- Purpose: the joint between a fixed pillar and the slewing unit of a load arm, which is built separately and bolted on.
- Below: a pipe, 219 mm outside and 4 mm wall, welded on centre, with four 12 mm ribs reaching 48 mm out from it.
- Above: a flat steel flange, 320 mm across and 30 mm thick, with eight 17.5 mm holes on a 280 mm circle. From its centre a 136 mm spigot hangs 48 mm below its underside and must be located sideways.
- The joint carries 6.5 kNm from any direction and must not rock.
- Screws are put in from above only.
- Yearly need: 40.

The joint must stay tight under 6.5 kNm. On eight M16 screws the worst one sees 4 × 6,500 / (8 × 0.28) = 11.6 kN, which M16 carries easily. The holes are tapped right through the 30 mm plate, because no nut need then be held among the ribs.

The blank is plasma-cut from S235 with stock on it. Relief, bore and rim are milled in one set-up, so they share one centre. The 220 mm relief, 10 mm deep, leaves a bearing ring 50 mm wide under the screws. If the pipe's weld pulls the middle up, it does not lift the joint.

The 136.2 mm bore guides the spigot with 0.1 mm a side, and a 0.8 mm chamfer leads it in. The rim is 320 mm, as on the flange above. Four 6.6 mm holes on a 260 mm circle hold the piece on the mill's fixture.

The part in build123d (millimetres):

```python
"""Pillar flange."""

from math import cos, radians, sin
from build123d import *

LEAD = 0.8
FLANGE_D = 320
FLANGE_T = 30
FLANGE_PCD = 280
FLANGE_RELIEF = (220, 10)  # across, deep: the flanges bear round their screws
SPIGOT_D = 136
CLEARANCE = {4: 4.5, 5: 5.5, 6: 6.6, 8: 9, 10: 11, 12: 13.5, 16: 17.5}
UP, DOWN = (Align.CENTER, Align.CENTER, Align.MIN), (Align.CENTER, Align.CENTER, Align.MAX)
PZ = (0, 0, 1)


def facing(point, normal):
    """A place whose z points out of the face that it lies on."""
    return Location(Plane(origin=point, z_dir=normal))


def ring(diameter, count, start=0):
    return [(diameter / 2 * cos(radians(a)), diameter / 2 * sin(radians(a))) for a in (start + 360 / count * k for k in range(count))]


def on(z, points, normal=PZ):
    return [facing((x, y, z), normal) for x, y in points]


def holes(places, d, depth):
    with Locations(*places):
        Cylinder(d / 2, depth, align=DOWN, mode=Mode.SUBTRACT)


def countersinks(places, d, mouth):
    with Locations(*places):
        Cone(d / 2, mouth / 2, (mouth - d) / 2, align=DOWN, mode=Mode.SUBTRACT)


def seats(places, d, depth):
    """A bored seat with its lead-in."""
    holes(places, d, depth)
    countersinks(places, d, d + 2 * LEAD)


SPIGOT_SEAT = SPIGOT_D + 0.2
RIM_TOOLING_HOLES = ring(FLANGE_PCD - 20, 4, 45)
FLANGE_HOLES = ring(FLANGE_PCD, 8, 22.5)

with BuildPart() as part:
    Cylinder(FLANGE_D / 2, FLANGE_T, align=UP)
    holes([Pos(0, 0, FLANGE_T)], *FLANGE_RELIEF)
    seats([Pos(0, 0, FLANGE_T - FLANGE_RELIEF[1])], SPIGOT_SEAT, FLANGE_T)
    holes(on(FLANGE_T, FLANGE_HOLES), 16, FLANGE_T)
    holes(on(FLANGE_T, RIM_TOOLING_HOLES), CLEARANCE[6], FLANGE_T)

result = part.part
```
